- Covers the propeller's water intake under one float of a small river boat, and keeps out weed, stones and fingers (12 mm test finger).
- Datum: a line across the float, x aft from it; y from the propeller shaft's centreline.
- Intake: 55 mm wide, open from x = 31 to the stern at x = 158. Its front end is rounded, so it starts later toward the sides.
- Hull: flat underside round the intake, 6 mm above the ground the boat stands on. Screw bosses at x = 40 and 137, y = ±31.5, for 2.9 mm tapping screws.
- Flow: 3.2 L/s upward and aft, at under 1 m/s through the openings; the boat moves forward at up to 1 m/s.
- Dragged over gravel at landings. 3,000 a year.

Flow under 1 m/s at 3.2 L/s needs more than 3,200 mm² of opening, while a 12 mm finger must stay out. Six rows of 7 mm slots give about 4,000 mm², or 0.8 m/s. The slots run fore and aft, so weed can slide along them, and the outer rows start farther aft to follow the intake's rounded front.

That leaves 2 mm bars, which are slender over 100 mm. One cross bar at x = 92 halves their length, and a fin 2.5 mm deep under each stiffens it. Plate and fins together are 5 mm deep, so they stay 1 mm off flat ground.

The front edge is bevelled over 8 mm to a 1 mm land, and the fins start on a slope too, so weed lying across them slides on. Square steps remain: the 1 mm land, the four screw heads, and in every row of slots the 2.5 mm high faces of the cross bar and of the after end. Strands drawn into the slots can catch there, so the guard must be looked over and cleared at each landing, with the drives switched off.

Injection-moulded ABS suits the slots and the volume. All walls have draft, and the slots widen downward.

The model, in CadQuery:

```python
"""Weed guard."""

import math
import cadquery as cq

DRAFT = 1.0
PASS_D = 3.3
GUARD_SPAN, GUARD_W, GUARD_T, GUARD_X, GUARD_Y = (23, 154), 74, 2.5, (40, 137), 31.5
GUARD_SLOT, GUARD_BAR, GUARD_FIN, GUARD_NOSE = 7, 2, 2.5, (8, 1)  # a fin stiffens each bar; the nose's bevel and land
SLOT_STARTS, SLOT_CROSS, SLOT_END = (34, 42, 58), 92, 145  # the slots follow the intake's outline, from the middle outward: 4,000 mm2 in all
SIDES = (-1, 1)


def lean(height, angle=DRAFT):
    return abs(height) * math.tan(math.radians(angle))


def oblong(x0, x1, y, width, r, z):
    place = cq.Location(cq.Vector((x0 + x1) / 2, y, z))
    return cq.Sketch().rect(x1 - x0, width).vertices().fillet(r).reset().moved(place)


def stack(*levels):
    """A ruled solid through the levels."""
    return cq.Workplane("XY").placeSketch(*levels).loft(ruled=True)


def taper(x0, x1, y, width, r, draft):
    """The outline at the guard's top, narrowing toward z = 0; a negative draft widens it."""
    by = lean(GUARD_T, draft)
    return stack(
        oblong(x0 + by, x1 - by, y, width - 2 * by, r - by, 0),
        oblong(x0, x1, y, width, r, GUARD_T),
    )


pitch, (bevel, land), front = GUARD_SLOT + GUARD_BAR, GUARD_NOSE, GUARD_SPAN[0]
slots = [
    (x0, x1, side * (k + 0.5) * pitch)
    for k, start in enumerate(SLOT_STARTS)
    for side in SIDES
    for x0, x1 in ((start, SLOT_CROSS - GUARD_BAR / 2), (SLOT_CROSS + GUARD_BAR / 2, SLOT_END))
]
bars = [(SLOT_STARTS[abs(k)] - 2, k * pitch) for k in range(1 - len(SLOT_STARTS), len(SLOT_STARTS))]

guard = taper(*GUARD_SPAN, 0, GUARD_W, 5, 2)

nose = (
    cq.Workplane("XZ")
    .polyline([(front, 0), (front + bevel, 0), (front, GUARD_T - land)])
    .close()
    .extrude(GUARD_W, both=True)
)
guard = guard.cut(nose)

for x0, x1, y in slots:
    guard = guard.cut(taper(x0, x1, y, GUARD_SLOT, 2.5, -2))

for x, y in bars:
    fin = stack(
        oblong(x + bevel, SLOT_END + 7 - bevel, y, GUARD_BAR - 0.6, 0.4, -GUARD_FIN),
        oblong(x, SLOT_END + 7, y, GUARD_BAR - 0.3, 0.4, 0),
    )
    guard = guard.union(fin)

post = cq.Solid.makeCone(PASS_D / 2 + lean(GUARD_T), PASS_D / 2, GUARD_T)
for x in GUARD_X:
    for side in SIDES:
        guard = guard.cut(cq.Workplane(obj=post.translate(cq.Vector(x, side * GUARD_Y, 0))))

result = guard
```
